We want a bright line where two cover panels of a waist-worn housing meet, and it should also hide and bridge the gap. Datum: the panels' flat rim is z = 0, x toward the wearer's left, y up.

The gap is 3.3 mm wide at the rim, with 0.75° draft. It runs down x = 106.3 to y = 15, bends inward round (86.3, 15) at 20 mm radius, turns back round (95, -28) at 7 mm, and heads for (108, -47) until it leaves the lower rim.

The panels are 2.2 mm thick. At x = 90 their skin spans y = 37.7 to -38.5 and rises to 36 mm at y = -7.5; at x = 108 it spans 43.5 to -35 and rises to 29.5 mm. The skin turns inward about 12 mm up at the top and 18 mm up at the bottom. A lip of the rear shell stands 1.4 mm high inside the rim. The outer panel has only one screw of its own, at (107.6, -27), so the trim must also hold the rest of it to the inner panel. Only knocks and sweat act on the trim. We need 2,000 a year.

A strip that only filled the gap would hold by two 2.2 mm edges and could be pushed in. So the trim is a T in section. A bead 3.2 mm wide stands in the gap, and a flange 6.8 mm wide at the rim laps both panels from behind by about 1.8 mm a side. Cement on the flange ties the panels together. The flange by itself stops only a pull outward. A knock drives it away from the panels, and there the cement alone must hold: about 3.6 mm of lap, besides the 4.4 mm of the two edges. So both laps must be cemented along their whole length.

It is moulded in ABS, which takes metallic paint well. The flange is 1.15 mm thick, and the bead stands 0.6 mm proud of the skin, so a small step between the panels does not show. The sides carry the gap's 0.75° draft.

The bead stops 0.6 mm short of the rim, which leaves room for the gate's mark on a hidden end. The flange starts 2.4 mm up, clear of the rear shell's lip.

The model, in FreeCAD:

```python
"""Left trim."""

import math

import FreeCAD as App
import Part
from FreeCAD import Vector

SIDES = (1, -1)
SHELL_TILT = 25  # the rim's plane, z = 0, leans back, so y is not plumb
WALL = 2.2
END_RADIUS, DRAFT = 6, 0.75
SHUT_OFF = 3  # the draft of notches and edges at which the halves of a mould meet
SKIN_ROWS = [(0, 17, -3, -32, 35, 23), (18, 18.3, -3.4, -32.3, 35, 24), (36, 22, -4.4, -33.2, 35.5, 27), (54, 26.7, -5.6, -34.6, 36, 30),
             (72, 32, -6.8, -36.8, 37, 32.5), (90, 37.7, -7.5, -38.5, 36, 34), (108, 43.5, -7, -35, 29.5, 35)]
END_TAPER = (0, 0, 1.5, -2.5, 0)  # the bottom and the front go on falling away through the rounded end
SHOULDER_DEPTH, CHIN_DEPTH, RIDGE_R, EDGE_R = 12, 16, 8, 7  # a flat top slopes down from the shoulder to the ridge, and a plumb front falls from there to the chin
REAR_CURVE = [(0, 0), (0.012, 0.9), (0.2, 1.2), (0.7, 1.15), (0.988, 0.8), (1, 0)]
LIP_HEIGHT = 1.4
SEAM = [(106.3, 60, 0), (86.3, 15, -20), (95, -28, 7), (108, -47, 0)]  # between front shell and corner cap
TRIM_WIDTH, TRIM_PROUD, TRIM_FLANGE = 3.2, 0.6, 6.8  # widths at the rim
LAP = 1.2  # thickness of the flanges that lie behind the wall
GATE_ROOM = 0.6
GLUE_GAP = 0.05  # cement between mouldings


def straights(rollers, offset=0):
    """The straights (start, end) of a path that wraps rollers (x, y, r); r is negative where it turns right. offset: to its left."""
    found = []
    for (x0, y0, r0), (x1, y1, r1) in zip(rollers, rollers[1:]):
        heading = math.atan2(y1 - y0, x1 - x0) - math.asin((r1 - r0) / math.hypot(x1 - x0, y1 - y0))
        left = Vector(-math.sin(heading), math.cos(heading), 0)
        found.append((Vector(x0, y0, 0) - left * (r0 - offset), Vector(x1, y1, 0) - left * (r1 - offset)))
    return found


def wrap(rollers, offset=0):
    """That path as lines and arcs."""
    runs = straights(rollers, offset)
    edges = [Part.LineSegment(*runs[0]).toShape()]
    for (x, y, r), (_, last), (start, end) in zip(rollers[1:], runs, runs[1:]):
        centre = Vector(x, y, 0)
        outward = (last - centre) + (start - centre)
        outward.normalize()
        edges.append(Part.Arc(last, centre + outward * abs(r - offset), start).toShape())
        edges.append(Part.LineSegment(start, end).toShape())
    return edges


def strip(rollers, thickness):
    """The outline of a strip that follows that path."""
    left, right = straights(rollers, thickness / 2), straights(rollers, -thickness / 2)
    edges = wrap(rollers, thickness / 2)
    edges.append(Part.LineSegment(left[-1][1], right[-1][1]).toShape())
    edges.extend(reversed(wrap(rollers, -thickness / 2)))
    edges.append(Part.LineSegment(right[0][0], left[0][0]).toShape())
    return Part.Wire(Part.sortEdges(edges)[0])


def skin_section(row, half, inset, lean=0):
    x, top, ridge, bottom, front, rear = row
    if half > 0:
        shoulder, edge = (EDGE_R + depth * math.tan(math.radians(SHUT_OFF)) for depth in (SHOULDER_DEPTH, CHIN_DEPTH))
        chin = front - RIDGE_R - (ridge - bottom - edge) * math.tan(math.radians(SHELL_TILT)) + (RIDGE_R - EDGE_R) / math.cos(math.radians(SHELL_TILT))
        edges = wrap([(top - inset, 0, 0), (top - shoulder, SHOULDER_DEPTH, EDGE_R - inset), (ridge, front - RIDGE_R, RIDGE_R - inset),
                      (bottom + edge, chin, EDGE_R - inset), (bottom + inset, 0, 0)])
    else:
        curve = Part.BezierCurve()
        curve.setPoles([Vector(top - inset + (bottom - top + 2 * inset) * u, (inset - rear) * v, 0) for u, v in REAR_CURVE])
        edges = [curve.toShape()]
    edges.append(Part.LineSegment(Vector(bottom + inset, 0, 0), Vector(top - inset, 0, 0)).toShape())
    upright = App.Rotation(Vector(1, 1, 1), 120)  # x to y, y to z
    place = App.Placement(Vector(x, 0, 0), App.Rotation(Vector(0, 1, 0), -half * lean) * upright)
    return Part.Wire(edges).transformed(place.toMatrix())


def skin(half, inset=0):
    """The front (1) or rear (-1) half of the housing as a solid, inset from its outside."""
    last, radius = SKIN_ROWS[-1], END_RADIUS - inset
    turns = [math.radians(a) for a in range(0, 81, 16)]
    rows = [(-x, *rest) for x, *rest in SKIN_ROWS[:0:-1]] + SKIN_ROWS
    body = Part.makeLoft([skin_section(row, half, inset) for row in rows], True, False, False, 8)
    ends = []
    for side in SIDES:
        sections = []
        for a in turns:
            share = math.sin(a) / math.sin(turns[-1])
            sizes = [size + step * share * radius / END_RADIUS for size, step in zip(last[1:], END_TAPER)]
            sections.append(skin_section((side * (last[0] + radius * share), *sizes),
                                         half, inset + radius * (1 - math.cos(a)), side * DRAFT * share))
        ends.append(Part.makeLoft(sections, True, False, False, 8))
    return body.fuse(ends)


def rim(inset):
    """The housing's outline in the rim's plane, z = 0, between the rounded ends."""
    flat = [f for f in skin(-1, inset).Faces if abs(f.CenterOfMass.z) < 1e-4]
    return max(flat, key=lambda f: f.Area)


def along_seam(width, start):
    """A drafted wall that stands on the seam."""
    outlines = [strip(SEAM, width - 2 * z * math.tan(math.radians(DRAFT))).translated(Vector(0, 0, start + z)) for z in (0, 42)]
    return Part.makeLoft(outlines, True, True)


def make_left_trim():
    """A bright bead that stands in the seam; its flange laps shell and cap from behind."""
    flange = along_seam(TRIM_FLANGE, LIP_HEIGHT + 1).common(skin(1, WALL + GLUE_GAP))
    trim = along_seam(TRIM_WIDTH, GATE_ROOM).common(skin(1, -TRIM_PROUD))
    trim = trim.fuse(flange)
    trim = trim.cut(skin(1, WALL + LAP))
    trim = trim.cut(rim(WALL / 2).extrude(Vector(0, 0, LIP_HEIGHT + 0.2)))
    return trim.removeSplitter()


result = make_left_trim()
Part.show(result)
```
